An operator's screen tilts on two of these, one at each side. Each turns on a fixed 16 mm bar, and beside it stands an arm with two fixed features: a spring plunger, on one side of the screen only, 42 mm straight below the bar, whose 5 mm pin reaches 4.5 mm in, and a 5 mm stop pin 22 mm straight above. The screen must lock leaning back 15, 35 and 55 degrees, and go no further either way. Its flat holder lies 32 mm in front of the bar's axis, and is held by two M4 screws 35 and 95 mm below it, measured along the screen. Somebody may push with 50 N on the screen's lower edge, 300 mm below the bar. Outdoor use; 300 a year.

Pushed at its lower edge, the screen loads the plunger with 50 × 300 / 42 = 357 N. In its hole that presses with 357 / (5 × 4.5) = 16 MPa, which aluminium 6061-T6 bears easily.

The cheek is milled from 15 mm plate. This gives the bar 15 mm of guidance, so the screen doesn't rock, and leaves 5.5 mm on each side of the M4 threads in the front edge. That edge is flat and 32 mm ahead of the axis, and the holder lies along it.

Three 5.1 mm holes at radius 42, 20 degrees apart, take the plunger. A curved slot 5.2 wide spans 40 degrees round the upper pin, and its ends stop the screen even while the plunger is drawn. All holes in the face go through, so the same piece fits left and right.

The part in CadQuery (millimetres):

```python
"""Holder cheek."""

import math
import cadquery as cq

NECK_PIN_R = 22
INDEX_R = 42
SCREEN_LEAN = 15
SCREEN_STEPS = (0, 20, 40)
HOLDER_CHEEK_T = 15
HOLDER_T = 3
NECK_UP, NECK_BACK = 155, 59  # the pivot, from the middle of the screen
TABLET_T = 22
TABLET_BACK_T = 2
HOLDER_SCREWS = (60, 120)
PITCH = {1.6: 0.35, 2: 0.4, 2.5: 0.45, 3: 0.5, 4: 0.7, 5: 0.8, 6: 1, 8: 1.25, 10: 1.5}


def polar(r, angle, about=(0, 0)):
    return about[0] + r * math.cos(math.radians(angle)), about[1] + r * math.sin(math.radians(angle))


def tap(origin, depth, d):
    """A tapped hole along x, whose pilot runs further and ends in the drill's point."""
    pitch = PITCH[d]
    pilot, further = d - pitch, 2 * pitch
    tip = depth + further + pilot / 2 * math.tan(math.radians(20))
    return (
        cq.Workplane("XY", origin=origin)
        .polyline([(0, 0), (0, d / 2), (depth, d / 2), (depth, pilot / 2), (depth + further, pilot / 2), (tip, 0)])
        .close()
        .revolve(360, (0, 0), (1, 0))
    )


def arc_slot(thickness, r, start, swing, width):
    end = start + swing
    inner, outer = r - width / 2, r + width / 2
    return (
        cq.Workplane("XY")
        .moveTo(*polar(outer, start))
        .threePointArc(polar(outer, start + swing / 2), polar(outer, end))
        .threePointArc(polar(width / 2, end + 90, polar(r, end)), polar(inner, end))
        .threePointArc(polar(inner, start + swing / 2), polar(inner, start))
        .threePointArc(polar(width / 2, start - 90, polar(r, start)), polar(outer, start))
        .close()
        .extrude(thickness)
    )


HOLDER_BACK = TABLET_T + TABLET_BACK_T + HOLDER_T

face, t = HOLDER_BACK - NECK_BACK, HOLDER_CHEEK_T

# about the pivot: x toward the back, y up the screen
corners = [(face, 31, 28), (face, -105, 0), (face + 16, -105, 6), (face + 22, -54, 15), (50, -48, 16), (33, 31, 28)]
cheek = cq.Workplane("XY").polyline([(x, y) for x, y, _ in corners]).close().extrude(t)
for x, y, r in corners:
    if r:
        cheek = cheek.edges(cq.selectors.NearestToPointSelector((x, y, t / 2))).fillet(r)

cheek = (
    cheek.faces(">Z")
    .workplane(origin=(0, 0, 0))
    .hole(16.2)
    .faces(">Z")
    .workplane(origin=(0, 0, 0))
    .pushPoints([polar(INDEX_R, SCREEN_LEAN + step - 90) for step in SCREEN_STEPS])
    .hole(5.1)
)
cheek = cheek.cut(arc_slot(t, NECK_PIN_R, 90 + SCREEN_LEAN, SCREEN_STEPS[-1], 5.2))
for v in HOLDER_SCREWS:
    cheek = cheek.cut(tap((face, v - NECK_UP, t / 2), 10, 4))

result = cheek
```
